- One of two stubs by which a hand lever opens a motor's brake; each rocks 7.4° and is sprung back.
- Distances run outward from the motor's axis.
- Inner end: a 10 mm blind hole in a steel yoke, from 78 to 85.5, with a 4 mm spring pin across it at 81.7.
- Bearing: a PTFE-lined bush, bore 10.01, from 85.8 to 95.8.
- Then a 10.1 mm hole through a cover plate, ending at 100, where hosed water must be kept out.
- The lever is put on beyond 100 and must not slip round.
- Each stub normally carries 12.5 Nm, but 25 Nm if the lever bears on one side only; the brake adds about 1,190 N sideways.
- 1,200 a year.

A lever that may not slip wants flats, so the last 8 mm are milled to a 7 mm square. Its corners are 9.9 mm across, so a full square just fits within the 9.97 mm round.

The square is also the most stressed section: 25 Nm / (0.208 x 7³) is 350 MPa of shear if one stub does all the work. Mild steel would twist, so I use 42CrMo4, tempered.

The stub is turned 32.8 mm long, from 78.2 to 111, and chamfered at both ends. A groove 2 mm wide and 7.7 mm across, just outside the bush at 96.6, takes an O-ring of 1.5 mm cord that seals in the cover plate's hole. At 25 Nm the groove sees 280 MPa, less than the square. A 4 mm cross hole at 81.7 takes the spring pin, which fixes the stub in the yoke and passes on the torque.

The model, in build123d:

```python
"""Release shaft."""

from math import hypot
from build123d import *

GLAND_DEEP = 1.15
GLAND_WIDE = 2
YOKE_OUT = 85.5
STUB_D, STUB_PLAY, STUB_SQUARE, STUB_END, STUB_DEEP, YOKE_PIN, YOKE_PIN_R = 10, 0.03, 7, 111, 7.5, (4, 14), 81.7
RELEASE_BUSH = (10, 12, 10)
BUSH_AT = YOKE_OUT + 0.3


class Round(float):
    """The radius of a profile's corner."""


def corners(profile):
    """A profile's points, with its chamfers cut."""
    points = []
    for k, (d, z, *edge) in enumerate(profile):
        if not edge or isinstance(edge[0], Round):
            points.append((d / 2, z))
            continue
        for other in (profile[k - 1], profile[(k + 1) % len(profile)]):
            dr, dz = (other[0] - d) / 2, other[1] - z
            points.append((d / 2 + dr * edge[0] / hypot(dr, dz), z + dz * edge[0] / hypot(dr, dz)))
    return points


def half_section(profile):
    face = Face(Wire.make_polygon([(r, z, 0) for r, z in corners(profile)]))
    for d, z, *edge in profile:
        if edge and isinstance(edge[0], Round):
            face = face.fillet_2d(edge[0], [face.vertices().sort_by_distance((d / 2, z, 0))[0]])
    return Plane.XZ * face


def grooves_section(grooves):
    """Ring grooves, each (inner diameter, outer diameter, from, to)."""
    return [half_section([(a, start), (b, start), (b, end), (a, end)]) for a, b, start, end in grooves]


STUB_START, STUB_FIT, SQUARE_LONG = YOKE_OUT - STUB_DEEP + 0.2, STUB_D - STUB_PLAY, 8
RELEASE_SHAFT = [(0, STUB_START), (STUB_FIT, STUB_START, 0.5), (STUB_FIT, STUB_END, 0.5), (0, STUB_END)]
STUB_GLAND_AT = BUSH_AT + RELEASE_BUSH[2] + 0.8
STUB_GLAND = (STUB_D - 2 * GLAND_DEEP, STUB_D + 1, STUB_GLAND_AT, STUB_GLAND_AT + GLAND_WIDE)

with BuildPart() as shaft:
    revolve(half_section(RELEASE_SHAFT), Axis.Z)
    revolve(grooves_section([STUB_GLAND]), Axis.Z, mode=Mode.SUBTRACT)
    with BuildSketch(Plane.XY.offset(STUB_END)):
        Circle(STUB_D)
        Rectangle(STUB_SQUARE, STUB_SQUARE, mode=Mode.SUBTRACT)
    extrude(amount=-SQUARE_LONG, mode=Mode.SUBTRACT)
    with Locations((0, 0, YOKE_PIN_R)):
        Cylinder(YOKE_PIN[0] / 2, 20, rotation=(0, 90, 0), mode=Mode.SUBTRACT)

result = shaft.part
```
